An electric cylinder has a forked eye at each end. One is joined to a fixed lug, the other to a lever that swings through about 30°. The same joint serves both.

- Fork: 20 mm wide over all, slot 6.4 mm, holes 8.05 mm.
- Lug and lever: 6 mm thick, with holes of 8.2 and 8 mm.
- Force: 2,000 N rated, 2,500 N at most, reversing, at 7 mm/s.
- It must not work loose with vibration, and a dealer must be able to remove it with pliers.
- Indoors, greased at assembly.
- Two per vehicle, 400 a year.

The fork loads the joint in two planes, so a plain headed pin suffices: 2,500 N over two sections of 7.96 mm gives 25 MPa in shear. Bending between fork and tongue comes to about 6.4 N m, or 130 MPa, which C45 carries without heat treatment. It is turned from bar and blackened; plating would eat into the fit.

The shank is 7.96 mm, so it slides into the 8 mm lever by hand and has little slack there to knock when the force reverses. The lug's 8.2 mm hole leaves it 0.24 mm, so that end knocks more.

A 13 mm head, 3 mm thick, stops it on one side. On the other, a 6 mm groove takes a standard E-clip, which pliers remove. Shoulder and groove are 20.4 mm apart, leaving the 20 mm fork 0.4 mm of play. Another 2.5 mm of shank beyond the groove backs up the clip, and its end is chamfered to find the holes.

The model, in OpenSCAD:

```openscad
// Eye pin.

$fn = 96;

EYE_PIN = 8;
E_CLIP = 0.7;  // DIN 6799: thickness for groove 6

EYE_GRIP = 20.4;
d = EYE_PIN;
grip = EYE_GRIP;
groove = 6;

shank = d - 0.04;
width = E_CLIP + 0.05;
end = -grip - width - 2.5;
head = d + 5;
head_height = 3;
end_chamfer = 0.6;
head_chamfer = 0.5;

rotate_extrude()
    polygon([
        [0, end],
        [shank / 2 - end_chamfer, end],
        [shank / 2, end + end_chamfer],
        [shank / 2, -grip - width],
        [groove / 2, -grip - width],
        [groove / 2, -grip],
        [shank / 2, -grip],
        [shank / 2, 0],
        [head / 2, 0],
        [head / 2, head_height - head_chamfer],
        [head / 2 - head_chamfer, head_height],
        [0, head_height]
    ]);
```
